- Inside a robot's outer arm, a cable bundle ends its free loop and must be held so that it neither slides nor turns.
- Datum: top face of a 6 mm steel plate, z = 0, at the axis of a bearing housing on it. The housing's flange is Ø54.
- The bundle runs along x. Its soft sleeve, Ø26 and 8 mm long, is centred at x 14, y −34, z 63, and is held by a 4.8 mm cable tie.
- The plate ends at y −50 and can be threaded. Two washers lie on it at y −45; as the plate is adjusted they move, but always leave x −7 to 7 free.
- Load: a 50 N tug along the bundle during service.
- Yearly need: 1,000, without tooling.

The sleeve needs a flat face beside it, 63 mm up, and the only way up is between two washers. One strip of 3 mm DC01, laser cut and bent once, does it. The upright is 13 mm wide, so it keeps 0.5 mm from either washer at both ends of the plate's adjustment.

Its foot, 20 × 11 mm with two M4 holes, stays 2 mm outside the housing's flange. The upright's inner face is at y −47, where the Ø26 sleeve just lies against it. From there a tongue 10 mm high reaches behind the sleeve for the tie, and a 15 mm tee at its end stops the tie from slipping off. A 50 N tug twists the 13 × 3 mm neck at the foot with 50 × 61.5 mm, about 90 MPa of shear; that is close to yield and to be tested. Zinc plating and tumbled edges protect post and leads.

The part in CadQuery (millimetres):

```python
"""Harness post."""

import cadquery as cq

CLEAR = {3: 3.4, 4: 4.5, 5: 5.5, 6: 6.6, 8: 9, 10: 11}  # ISO 273 medium

TIE_SLEEVE = (26, 8)
POST_T, POST_WIDTH, POST_FOOT, POST_FACE = 3, 13, (20, 11), -47  # the upright's inner face is at this y; it passes between the plate's washers
POST_TONGUE, POST_TEE = 10, (4, 15)
POST_TIE = (14, 63)
POST_SCREWS_Y = -35
POST_BOLTS = [(x, POST_SCREWS_Y) for x in (-5, 5)]


def post_foot():
    """The post's foot, with its neck up to the bend."""
    bend_y = POST_FACE + POST_T
    neck = cq.Workplane("XY").box(
        POST_WIDTH, POST_SCREWS_Y - bend_y, POST_T, centered=(True, False, False)
    ).translate((0, bend_y, 0))
    return (
        cq.Workplane("XY")
        .center(0, POST_SCREWS_Y + 0.5)
        .rect(*POST_FOOT)
        .extrude(POST_T)
        .edges("|Z")
        .fillet(2)
        .union(neck)
    )


def post_upright(tie, foot):
    """The post's upright from z = foot up, with a tongue for the tie and a tee that keeps it on."""
    x, z = tie
    side = POST_WIDTH / 2
    tee_x = x + TIE_SLEEVE[1] / 2
    end_x = tee_x + POST_TEE[0]
    top, tee_bottom = z + POST_TEE[1] / 2, z - POST_TEE[1] / 2
    tongue_top, tongue_bottom = z + POST_TONGUE / 2, z - POST_TONGUE / 2
    return (
        cq.Workplane("XZ", origin=(0, POST_FACE, 0))
        .polyline([
            (-side, foot),
            (side, foot),
            (side, tongue_bottom),
            (tee_x, tongue_bottom),
            (tee_x, tee_bottom),
            (end_x, tee_bottom),
            (end_x, top),
            (tee_x, top),
            (tee_x, tongue_top),
            (side, tongue_top),
            (side, top),
            (-side, top),
        ])
        .close()
        .extrude(POST_T)
        .edges("|Y and (>X or (<X and >Z))")
        .fillet(2)
    )


tie = POST_TIE

bend = (
    cq.Workplane("XZ", origin=(0, POST_FACE + POST_T, 0))
    .center(0, POST_T / 2)
    .rect(POST_WIDTH, POST_T)
    .revolve(90, (0, 1.5 * POST_T, 0), (-1, 1.5 * POST_T, 0))
)

part = (
    post_foot()
    .faces(">Z")
    .workplane(origin=(0, 0, POST_T))
    .pushPoints(POST_BOLTS)
    .hole(CLEAR[4], POST_T)
    .union(bend)
    .union(post_upright(tie, 2 * POST_T))
)

result = part
```
